When both hips of an exoskeleton push at their peak, the frame bears on the wearer's pelvis with 500 N, through four metal bosses of 9 mm. Design the part between these bosses and the belt's foam that spreads the load. With the body's middle at the height of the hip axis as datum, the bosses have M4 threads 14 mm to either side, at 36 and 59 mm height. The screws come from the wearer's side, through the belt's cloth. Round them the belt's foam has a window, 43.6 mm wide and 37.6 mm high and centred on the four bosses, for a plate that clamps the cloth. The back of the belt is flat for 22 mm to either side, then curves forward with a 118 mm radius. A hex key must reach screws behind this part at 52 mm to either side and 22 mm height. 500 are wanted a year.

All four bosses lie within the foam's window, so on their own they would push the clamping plate through it towards the wearer's back. A plate 75 mm high and 124 mm long, less the foam's window, the key's holes and the round corners, bears on about 7560 mm² of foam. That brings the 500 N down to about 66 kPa on average.

It must be thin, since it adds to the depth behind the wearer, and must spring back after a knock. I use 7075-T6 sheet, 1.5 mm thick. The middle stays flat on the bosses. Each side is rolled through 15° at the belt's own radius and ends in a short straight, so the foam is backed evenly and no edge digs in.

The corners have a radius of 8 mm. Four 4.5 mm holes pass the belt's screws, and two 8 mm holes let the key through, so the plate can stay on while the screws behind it are turned. The blank is cut on a laser and then rolled. At the belt's radius its faces are strained by only 0.63%, and this alloy yields at 0.7%, so it is rolled tighter, to about 45 mm, and springs back to the belt's radius; a trial piece sets the rolls. Tumbling rounds its edges, and anodising protects it from sweat.

CAD program (build123d, mm):

```python
"""Lumbar plate. Spreads the 500 N with which the frame bears on the pelvis. x points back, and z up from the plate's middle, which lies 32.5 over the hip axis."""

from math import acos, asin, atan2, cos, degrees, hypot, pi, radians, sin, tan
from build123d import *

DRAFT = 1
CLEAR = {2: 2.4, 3: 3.4, 4: 4.5, 5: 5.5}  # clearance holes of metric screws
COVER_POSTS = [(52, 22), (52, -22)]
KEY_HOLE = 8
BELT_SCREWS = [(y, z) for y in (-14, 14) for z in (36, 59)]
BELT_PLAN = [(16, 22, 118), (-2, 30, 110)]
LUMBAR, LUMBAR_Z = (1.5, 75, 8, 15), 32.5  # thick, high, corner, degrees of each bend; its middle over the hip axis


def rectangle(length, width, corner=0, x=0, y=0):
    return [(x + a * length / 2, y + b * width / 2, corner) for a, b in ((-1, -1), (1, -1), (1, 1), (-1, 1))]


def area_of(points):
    return sum(a[0] * b[1] - a[1] * b[0] for a, b in zip(points, points[1:] + points[:1])) / 2


def rounded(points, closed=True):
    """Lines and arcs through the corners (x, y) or (x, y, radius)."""
    spots, runs = [Vector(p[0], p[1]) for p in points], []
    for k, p in enumerate(points):
        here = spots[k]
        if len(p) < 3 or not p[2]:
            runs.append([here])
            continue
        u, v = (spots[k - 1] - here).normalized(), (spots[(k + 1) % len(spots)] - here).normalized()
        half = acos(u.dot(v)) / 2
        runs.append([here + u * (p[2] / tan(half)), here + (u + v).normalized() * (p[2] / sin(half) - p[2]), here + v * (p[2] / tan(half))])
    edges = []
    for k, run in enumerate(runs):
        if len(run) == 3:
            edges.append(Edge.make_three_point_arc(*run))
        following = runs[(k + 1) % len(runs)][0]
        if (closed or k + 1 < len(runs)) and (following - run[-1]).length > 1e-6:
            edges.append(Edge.make_line(run[-1], following))
    return Wire(edges)


def sketch(points, z=0, plane=Plane.XY):
    return plane.offset(z) * Face(rounded(points if area_of(points) > 0 else points[::-1]))


def peg(spot, d0, z0, z1, d1=None, plane=Plane.XY):
    """A cylinder or cone from d0 at z0 to d1 at z1."""
    base = Plane(plane.from_local_coords((spot[0], spot[1], z0)), plane.x_dir, plane.z_dir * (1 if z1 > z0 else -1))
    return Solid.make_cylinder(d0 / 2, abs(z1 - z0), base) if d1 is None else Solid.make_cone(d0 / 2, d1 / 2, abs(z1 - z0), base)


def drafted(d, height, draft=DRAFT):
    return d - 2 * abs(height) * tan(radians(draft))


def posts(spots, d, z0, z1, draft=0, plane=Plane.XY, mode=Mode.ADD):
    add([peg(p, d, z0, z1, drafted(d, z1 - z0, draft) if draft else None, plane) for p in spots], mode=mode)


def holes(spots, d, z0, z1, draft=0, plane=Plane.XY):
    posts(spots, d, z0, z1, draft, plane, Mode.SUBTRACT)


def course(*circles):
    """Legs (x, y, heading, length, radius) of a line that runs round the circles (x, y, radius; + turns left, 0 is an end)."""
    legs = []
    for (x0, y0, r0), (x1, y1, r1) in zip(circles, circles[1:]):
        span = hypot(x1 - x0, y1 - y0)
        heading = atan2(y1 - y0, x1 - x0) - asin((r1 - r0) / span)
        if legs:
            x, y, before = leg_end(legs[-1])
            legs.append((x, y, before, abs(r0) * ((heading - before) * (1 if r0 > 0 else -1) % (2 * pi)), r0))
        legs.append((x0 + r0 * sin(heading), y0 - r0 * cos(heading), heading, (span**2 - (r1 - r0) ** 2) ** 0.5, 0))
    return legs


def leg_end(leg, length=None):
    x, y, heading, full, r = leg
    length = full if length is None else length
    if not r:
        return x + length * cos(heading), y + length * sin(heading), heading
    after = heading + length / r
    return x + r * (sin(after) - sin(heading)), y - r * (cos(after) - cos(heading)), after


def length_of(legs):
    return sum(leg[3] for leg in legs)


def station(legs, s, left=0, z=0):
    """The plane that touches a course at a distance along it: x ahead, z to the left."""
    for leg in legs:
        if s <= leg[3] or leg is legs[-1]:
            x, y, heading = leg_end(leg, s)
            return Plane((x - left * sin(heading), y + left * cos(heading), z), (cos(heading), sin(heading), 0), (-sin(heading), cos(heading), 0))
        s -= leg[3]


def swept(section, legs):
    """A section (to the left, z) drawn along a course."""
    solids = []
    for x, y, heading, length, r in legs:
        across = Plane((x, y, 0), (-sin(heading), cos(heading), 0), (cos(heading), sin(heading), 0))
        face = sketch(section, plane=across)
        solids.append(Solid.revolve(face, degrees(length / abs(r)), Axis(across.origin + across.x_dir * r, (0, 0, r))) if r else Solid.extrude(face, across.z_dir * length))
    return solids


def on_circle(circle, angle, lead):
    """An end that leaves a circle at an angle, and runs straight on by lead (+ anticlockwise)."""
    x, y, r = circle
    a = radians(angle)
    return x + abs(r) * cos(a) - lead * sin(a), y + abs(r) * sin(a) + lead * cos(a), 0


LUMBAR_BEND = (*BELT_PLAN[0][:2], BELT_PLAN[0][2] + LUMBAR[0] / 2)
LUMBAR_HALF = [LUMBAR_BEND, on_circle(LUMBAR_BEND, LUMBAR[3], LUMBAR[2] + 1)]
LUMBAR_COURSE = course(*[(x, -y, r) for x, y, r in LUMBAR_HALF[::-1]], *LUMBAR_HALF)
LUMBAR_HOLES = [(length_of(LUMBAR_COURSE) / 2 + y, z - LUMBAR_Z, d) for spots, d in ((BELT_SCREWS, CLEAR[4]), ([(s * COVER_POSTS[0][0], COVER_POSTS[0][1]) for s in (1, -1)], KEY_HOLE)) for y, z in spots]

thick, high, corner, _ = LUMBAR
with BuildPart() as plate:
    add(swept(rectangle(thick, high), LUMBAR_COURSE))
    fillet(plate.edges().filter_by(lambda e: abs(e.length - thick) < 1e-3), corner)
    for s, z, d in LUMBAR_HOLES:
        holes([(0, 0)], d, -thick, thick, plane=station(LUMBAR_COURSE, s, z=z))

result = plate.part
```
